This is the middle of a cleaning robot's soft nose, 2,000 a year. Coordinates: x from the centreline, y rearward, z from the floor. Behind it a pressure strip, z 155 to 171, has its front face through (0, −331.7), (±99, −321.6) and (±158, −297.4); a light touch anywhere must reach it. Four rubber mounts carry the part, with end faces at z 180 and 6 mm M4 studs, at (±135, −278) and (±135, −203). Corner covers begin at x ±171.4 at z 38, leaning out to ±177.4 at z 191. A lidar looks out above z 195, and a caster swings forward to y −318 below z 80. A steel fender, z 109 to 115 and x up to ±128, stands 8.3 mm behind the front wall and stops it in a low knock; behind the top, the deck steps up at y −174. The lower edge should stay 30 mm off the floor. The robot, 85 kg, meets obstacles at up to 0.2 m/s and has 4 mm to stop.

Half of 85 kg × 0.2² is 1.7 J, about 425 N over 4 mm, again and again. PC-ABS takes such knocks better than plain ABS, and moulding gives the curved wall, top and bosses in one piece.

The 3 mm front wall follows the strip at about half a millimetre. The four mounts shear at roughly 6 N/mm each, so some 15 N closes that gap. The wall runs from z 38 up to a 12 mm chamfer, and a 3 mm top at z 191 stays under the lidar's view. It flares by 1° toward the open bottom, so the core pulls out downward, and passes more than 10 mm ahead of the caster.

Four bosses under the top end at z 180. Their 5.6 mm bores suit the usual heat-set M4 inserts, which take the studs; 5 mm would be 0.6 mm too tight. The bosses are 10 mm across, which keeps 2.2 mm of wall round the bore; 9.5 mm would leave 1.95 mm. Both ends lean with the corner covers, 0.8 mm away, which lets the core form them without slides.

CAD program (build123d, mm):

```python
"""Bumper."""

from functools import cache
from math import atan2, cos, degrees, radians, sin, tan
from build123d import *

WALL = 3.0  # all covers
SEAM = 0.8  # gap between neighbouring covers
DRAFT = 1.0
CORNER_R = WALL / 2
WAIST_Y = 25  # the widest line of every level
FRONT_FULLNESS, REAR_FULLNESS = 2.5, 2.9
FULL = ((190, 296, -318, 368), (450, 271, -290, 346), (700, 236, -262, 318))  # levels of the body: z, half width, front y, rear y; only the first rear y is used here
SKIRT_Z0 = 38
SKIRT_Z1 = 191
GAP_Y = -177  # back of the lidar gap
BUMPER_HALF, BUMPER_Y, BUMPER_CHAMFER = 291, -335, 12
BUMPER_SEAM_X0, BUMPER_SEAM_X1 = 171, 177  # at the bottom and at the top
BUMPER_PLAY = 4  # room behind the bumper and the pods, its corner covers, into which they give
POD_X, POD_Y, POD_R, POD_BLEND = 233, -261, 53, 26
NOSE_Z = 165
MOUNT_H = 15
BUMPER_BOSSES = ((135, -278), (135, -203))
CUT = Mode.SUBTRACT


def both(*spots):
    """The spots and their mirror images across the middle."""
    return [(side * x, *rest) for x, *rest in spots for side in (1, -1)]


def oval(half, front, rear, angle, fullness=None, waist=WAIST_Y):
    """A point of a full oval; angle 0 is the left flank, -90 the front."""
    c, s = cos(radians(angle)), sin(radians(angle))
    n = fullness or (FRONT_FULLNESS if s < 0 else REAR_FULLNESS)
    r = (abs(c) ** n + abs(s) ** n) ** (-1 / n)
    return half * r * c, waist + (waist - front if s < 0 else rear - waist) * r * s


def normal_of(point, angle, z):
    return (point(angle + 0.5, z) - point(angle - 0.5, z)).cross(point(angle, z + 3) - point(angle, z - 3)).normalized()


def inset_point(point, angle, z, inset):
    """The point of a skin that lies `inset` under it, at the same height."""
    if not inset:
        return point(angle, z)
    n = normal_of(point, angle, z)
    return point(angle, z) - Vector(n.X, n.Y) * (inset / (n.X**2 + n.Y**2))


def arc_edge(place, first, last, count):
    """A smooth edge through place(angle)."""
    step = (last - first) / count
    ways = [(place(a + step / 20) - place(a - step / 20)) * 10 for a in (first, last)]
    return Edge.make_spline([place(first + step * k) for k in range(count + 1)], ways, parameters=list(range(count + 1)), scale=False)


def ring_wire(place, count=12):
    """A smooth closed outline through place(angle), in four quarters."""
    return Wire([arc_edge(place, a, a + 90, count) for a in (-90, 0, 90, 180)])


def rounded_face(corners, radius, plane=Plane.XY):
    face = Face(Wire.make_polygon([Vector(*p) for p in corners]))
    return plane * (face.fillet_2d(radius, face.vertices()) if radius else face)


def peg(x, y, diameter, z0, z1, draft=DRAFT):
    """A round boss or core pin of this diameter at z0, which narrows toward z1."""
    length, at = abs(z1 - z0), Plane((x, y, z0), z_dir=(0, 0, z1 - z0))
    return Solid.make_cone(diameter / 2, diameter / 2 - length * tan(radians(draft)), length, at) if draft else Solid.make_cylinder(diameter / 2, length, at)


def plan(half, front, rear, inset, z, lobe=None, blend=0.0):
    """The nose's outline at one height: the oval, with a round lobe (x, y, radius) blended in on each side."""
    def place(angle, inward=inset):
        return inset_point(lambda a, h: Vector(*oval(half, front, rear, a), h), angle, z, inward)

    if not lobe:
        return ring_wire(place)
    centre, radius = Vector(lobe[0], lobe[1], z), lobe[2]
    middle, ends, arcs = degrees(atan2((centre.Y - WAIST_Y) / abs((front if centre.Y < 0 else rear) - WAIST_Y), centre.X / half)), [], []
    for way in (-1, 1):
        near, far = middle, middle + way * 35
        for _ in range(40):  # where the blend touches both oval and lobe
            angle = (near + far) / 2
            near, far = (angle, far) if (place(angle, -blend) - centre).length < radius + blend else (near, angle)
        hub = place(angle, -blend)
        a, b = place(angle), centre + (hub - centre).normalized() * (radius - inset)
        ends.append(angle)
        arcs.append((a, hub + ((a + b) / 2 - hub).normalized() * (blend + inset), b))
    crown = centre + (centre - Vector(0, WAIST_Y, z)).normalized() * (radius - inset)
    left = [arcs[0], (arcs[0][2], crown, arcs[1][2]), arcs[1][::-1]]
    right = [[Vector(-p.X, p.Y, z) for p in arc[::-1]] for arc in left[::-1]]
    runs = [arc_edge(place, a, b, 22) for a, b in ((-180 - ends[0], ends[0]), (ends[1], 180 - ends[1]))]
    return Wire([runs[0], *(Edge.make_three_point_arc(*arc) for arc in left), runs[1], *(Edge.make_three_point_arc(*arc) for arc in right)])


def skirt_flare(z):
    return (SKIRT_Z1 - z) * tan(radians(DRAFT))


@cache
def nose_body(inset=0.0):
    """Bumper and pods as one solid."""
    knee, drop = SKIRT_Z1 - BUMPER_CHAMFER - 0.4 * inset, SKIRT_Z0 - 20 * bool(inset)
    levels = ((drop, inset - skirt_flare(drop)), (knee, inset), (SKIRT_Z1 - inset, BUMPER_CHAMFER + 0.4 * inset))
    return Solid.make_loft([plan(BUMPER_HALF, BUMPER_Y, FULL[0][3], d, z, (POD_X, POD_Y, POD_R), POD_BLEND) for z, d in levels], True)


def wedge(plane, w0, w1, z0, z1):
    """All on the near side of a seam that leans: at w0 where z is z0, at w1 where z is z1."""
    slope = (w1 - w0) / (z1 - z0)
    corners = [(w0 - slope * (z0 + 100), -100), (w1 + slope * 150, z1 + 150), (-600, z1 + 150), (-600, -100)]
    return Solid.extrude(rounded_face(corners, 0, plane.offset(-600)), plane.z_dir * 1200)


def at_x(x):
    return Plane.YZ.offset(x)


def at_y(y):
    return Plane.XZ.offset(-y)


def inside_corners(part, longer=0):
    """The part's sharp inside corners that are longer than this."""
    solid, faces = part.solid(), {}
    for face in solid.faces():
        for edge in face.edges():
            faces.setdefault(edge, []).append((face.normal_at(edge @ 0.5), edge % 0.5) if edge.length > longer else None)
    return ShapeList(edge for edge, sides in faces.items() if len(sides) == 2 and sides[0] and sides[0][0].cross(sides[1][0]).dot(sides[0][1]) < -0.4)


def mount_boss(x, y):
    """Under the top of bumper or pod, for the heat-set insert that takes a rubber mount."""
    add(peg(x, y, 10, NOSE_Z + MOUNT_H, SKIRT_Z1 - 1.5, -0.5))
    add(peg(x, y, 5.6, NOSE_Z + MOUNT_H, SKIRT_Z1 - WALL, 0), mode=CUT)  # the hole for a usual M4 insert


@cache
def nose_wall():
    return nose_body() - nose_body(WALL)


def bumper_side(shift):
    """What lies between the two seams of the bumper."""
    half = wedge(at_y(0), BUMPER_SEAM_X0 + shift, BUMPER_SEAM_X1 + shift, SKIRT_Z0, SKIRT_Z1)
    return half & half.mirror(Plane.YZ)


def ahead_of_gap(shift=0.0):
    return wedge(at_x(0), GAP_Y - BUMPER_PLAY + shift, GAP_Y - BUMPER_PLAY - 1.5 + shift, SKIRT_Z0, SKIRT_Z1)


with BuildPart() as bumper:
    add(nose_wall() & bumper_side(-SEAM / 2) & ahead_of_gap())
    for x, y in both(*BUMPER_BOSSES):
        mount_boss(x, y)
    fillet(inside_corners(bumper, 18), CORNER_R)

result = bumper.part
```
